Between the belly and the tail of a jointed wooden sea animal sits one short link, 15 mm from joint to joint. It carries no load but its own weight and the tail's bending.

Datum: the front joint on the spine, x toward the tail. The belly ends there 10.5 mm wide and 11.4 mm high. It has a flat back, flat flanks and broad chamfers between them, and its end face leans away from the joint by 5° above the spine and 3° below. The tail begins at x = 15, 6 mm wide and about 5.5 mm high, with a square end.

At each joint two nylon cords, 0.7 mm thick and 12 mm long, reach half into either piece. They lie side by side at spine height, 4 mm apart in front and 2.6 mm behind, and must be free to bend over 3 mm on each side. They set a gap of 0.7 mm. The front joint bends 11° both ways; the rear one bends up to 11°, back hollow. Walnut body, oiled, indoors; 400 a year.

The link must carry the belly's lines down to the tail and leave room to bend. I rout it from a walnut stick, with the belly's faceted section tapering from 10.5 × 11.4 mm to 6 × 6 mm.

The end faces stand 0.35 mm inside each joint and are bevelled. In front I match the belly's 5° above and 3° below. With the 0.7 mm gap that allows at least 16° with the back hollow and 12° the other way. The tail's end is square, so the rear face does all the leaning there: 6° above and 2° below. The bevels blend over a 4 mm radius at the spine, and the rims are softened by 0.3 mm.

The cord holes are 0.8 mm wide and end 6 mm from their joint; up to 3 mm from it they are opened to 1.5 mm. Front and rear holes leave about 2.5 mm of solid wood between them. At the thin end, the 2.6 mm spacing keeps 0.95 mm of wood outside each relief; 4 mm would have left 0.25 mm.

The part in FreeCAD (millimetres):

```python
"""Stock."""

from math import hypot, radians, sin, tan

import FreeCAD as App
import Part
from FreeCAD import Vector

STOCK_LENGTH = 15
GIRTHS = [(15.5, 17.4), (14, 15.4), (10.5, 11.4), (6, 6)]  # width and height at the four joints
BACK_FLAT, FLANK_FLAT, FACET_BLEND = 0.42, 0.45, 0.25  # shares of the section
GAP, CROWN = 0.7, 4  # between two segments, on the spine; the radius that blends each face's two bevels
SOFTEN = 0.3  # sanded off the rims of the end faces
BEVELS = [(2, 2), (4, 6), (5, 3), (6, 2)]  # of the faces at each joint: toward the back, toward the belly
CORD_LENGTH = 12
CORD_FREE = 6
CORD_HOLE = 0.8
CORD_RELIEF = 1.5
CORD_SPREADS = (4, 4, 4, 2.6)
SIDES = (-1, 1)


def pilot(d, depth, mouth, way):
    """A drilled hole from the mouth along 'way', with the drill's point."""
    hole = Part.makeCylinder(d / 2, depth, mouth, way)
    return hole.fuse(Part.makeCone(d / 2, 0, 0.3 * d, mouth + way * depth, way))


def rounded(points, radius):
    """A closed wire through the points, with its corners rounded."""
    arcs = []
    for i, corner in enumerate(points):
        back = (points[i - 1] - corner).normalize()
        ahead = (points[(i + 1) % len(points)] - corner).normalize()
        inward = (back + ahead).normalize()
        half_angle = back.getAngle(ahead) / 2
        reach = radius / tan(half_angle)
        middle = corner + inward * (radius / sin(half_angle) - radius)
        arcs.append((corner + back * reach, middle, corner + ahead * reach))
    edges = []
    for i, arc in enumerate(arcs):
        edges.append(Part.Arc(*arc).toShape())
        edges.append(Part.LineSegment(arc[2], arcs[(i + 1) % len(arcs)][0]).toShape())
    return Part.Wire(edges)


def facets(x, wide, high):
    """The trunk's section at x: flat back, belly and flanks, with broad blended chamfers between them."""
    quarter = [(wide / 2, FLANK_FLAT * high / 2), (BACK_FLAT * wide / 2, high / 2)]
    half = quarter + [(-y, z) for y, z in reversed(quarter)]
    outline = half + [(-y, -z) for y, z in half]
    return rounded([Vector(x, y, z) for y, z in outline], FACET_BLEND * wide)


def face_line(x, toward, bevels):
    """A segment's end at the joint x, seen from the side: from above the back to below the belly. The segment lies on the side 'toward'."""
    reach = GIRTHS[0][1]
    return [(x + toward * (GAP / 2 + abs(z) * tan(radians(bevel))), z) for z, bevel in ((reach, bevels[0]), (0, 0), (-reach, bevels[1]))]


def between_joints(front, rear):
    """The room that a segment has between two such ends."""
    width = GIRTHS[0][0]
    points = [Vector(x, -width, z) for x, z in list(reversed(rear)) + front]
    side = Part.Face(Part.makePolygon(points + points[:1]))
    room = side.extrude(Vector(0, 2 * width, 0))
    ridges = [edge for edge in room.Edges if abs(edge.CenterOfMass.z) < 1e-4]
    return room.makeFillet(CROWN, ridges)


def rims(segment):
    """The edges between a segment's flanks and its joint faces."""
    return [edge for edge in segment.Edges if edge.BoundBox.XLength < 3 and hypot(edge.CenterOfMass.y, edge.CenterOfMass.z) > 2]


def cord_mouths(joint, x):
    """Where the two cords' holes cross the joint at x."""
    return [Vector(x, side * CORD_SPREADS[joint] / 2, 0) for side in SIDES]


def cord_holes(joint, x, toward):
    """The two cords' holes at the joint x. The segment lies on the side 'toward'."""
    way = Vector(toward, 0, 0)
    return [pilot(d, length / 2, mouth, way) for mouth in cord_mouths(joint, x) for d, length in ((CORD_RELIEF, CORD_FREE), (CORD_HOLE, CORD_LENGTH))]


joint = 2
length = STOCK_LENGTH

segment = Part.makeLoft([facets(x, *GIRTHS[joint + k]) for k, x in enumerate((0, length))], True, True)
segment = segment.common(between_joints(face_line(0, 1, BEVELS[joint]), face_line(length, -1, BEVELS[joint + 1])))
segment = segment.makeFillet(SOFTEN, rims(segment))
segment = segment.cut(cord_holes(joint, 0, 1) + cord_holes(joint + 1, length, -1))

result = segment
Part.show(result)
```
